Job: hold a toy robot's plug-in arm, swing it 17 degrees each way, and let it be thrown off. Datum: the robot's middle, outward along the shoulder axis.

- Outer bearing: a 9.2 mm hole in the torso's wall, from 38.0 to 39.6 mm.
- Inner end: a crank, which has its own bearing, enters from 14.5 to 17.9 mm with a 6.05 mm plug and a key of 7.3 × 1.95 mm, 1.7 mm long. A frame stands at 14.3 mm.
- The arm's peg is 5 mm, with one flat 1.7 mm from its axis, and reaches in to 25.6 mm. It must fit one way up only.
- A latch plate that doesn't turn drops in from above at 28.6 to 30.0 mm, moving parallel to the flat, to 1.4 mm above the axis. Its lower edge rises to 2.3 mm at 4.5 mm to either side.
- An ejector plunger with a 4.6 mm flange must stop at 25.5 mm.
- Torque: 35 mN m. 200,000 a year.

The hub is a 9 mm acetal tube that runs in the torso's wall without grease and takes everything else inside it.

From outside, a tapering socket of 5.4 mm receives the peg. One flat, 1.9 mm from the axis at the mouth, lets the peg in one way up. The same flat stops the plunger. At the socket's foot it stands about 1.75 mm from the axis, less than the flange's radius of 2.3, so the flange catches on it. No separate retainer is needed.

From inside, a 6 mm bore takes the crank's plug, with a slot of 7.5 × 2 mm for its key. That slot would leave only 0.75 mm of wall, so the end is thickened to 10 mm.

The latch stands still while the hub turns. Its window is therefore cut down to 0.5 mm above the axis. At 17 degrees the window's edge rises to 1.8 mm, still under the latch. The window is 2.2 mm long for a plate of 1.4, so a tug on the arm doesn't pass through the hub.

CAD program (CadQuery, mm):

```python
"""Shoulder hub."""

import math
import cadquery as cq

DRAFT, DEEP_DRAFT = 1, 0.6
PLAY = 0.2
HUB_FLOAT = 0.2
FRAME_RIB = (12.8, 14.3)
HUB_D, HUB_FROM, HUB_BORE, HUB_STEP, CRANK_JOURNAL = 9, FRAME_RIB[1] + HUB_FLOAT, 6, 25.5, 7.6
PEG_D = 5
PEG_FLAT = 1.7
LATCH = (28.6, 30)
SOCKET_X = 39.6


def turned(profile):
    """A profile of (place along the axis, radius), revolved about X."""
    return cq.Workplane("XY").polyline(profile).close().revolve(360, (0, 0), (1, 0))


def hole(d, start, end, lead=0, draft=0):
    """A hole from start to end, with a lead-in at its mouth."""
    way = math.copysign(1, end - start)
    mouth = [(start, d / 2 + lead), (start + way * lead, d / 2)] if lead else [(start, d / 2)]
    return turned([(start, 0), *mouth, (end, d / 2 - math.tan(math.radians(draft)) * abs(end - start)), (end, 0)])


def peg_socket():
    socket = hole(PEG_D + 2 * PLAY, SOCKET_X, HUB_STEP, lead=0.6, draft=DEEP_DRAFT)
    flat, end = -PEG_FLAT - PLAY, HUB_STEP - 1
    rise = math.tan(math.radians(DEEP_DRAFT)) * (SOCKET_X - end)
    room = (
        cq.Workplane("XY")
        .polyline([(SOCKET_X, flat), (SOCKET_X, 4), (end, 4), (end, flat + rise)])
        .close()
        .extrude(4, both=True)
    )
    return socket.intersect(room)


r = HUB_D / 2
hub = turned([
    (HUB_FROM, 0),
    (HUB_FROM, r + 0.5),
    (HUB_FROM + 1.3, r + 0.5),
    (HUB_FROM + 1.8, r),
    (SOCKET_X, r),
    (SOCKET_X, 0),
])
hub = hub.cut(hole(HUB_BORE, HUB_FROM, HUB_STEP, draft=DEEP_DRAFT))
hub = hub.cut(peg_socket())

# window for the latch
x0, x1 = LATCH[0] - 0.4, LATCH[1] + 0.4
flare = math.tan(math.radians(DRAFT)) * (6 - 0.5)
window = (
    cq.Workplane("XZ")
    .polyline([(x0, 0.5), (x1, 0.5), (x1 + flare, 6), (x0 - flare, 6)])
    .close()
    .extrude(6, both=True)
)
hub = hub.cut(window)

# keyways for the crank
keyways = cq.Workplane("YZ", origin=(HUB_FROM, 0, 0)).rect(CRANK_JOURNAL - 0.1, 2).extrude(1.9)
hub = hub.cut(keyways)

result = hub
```
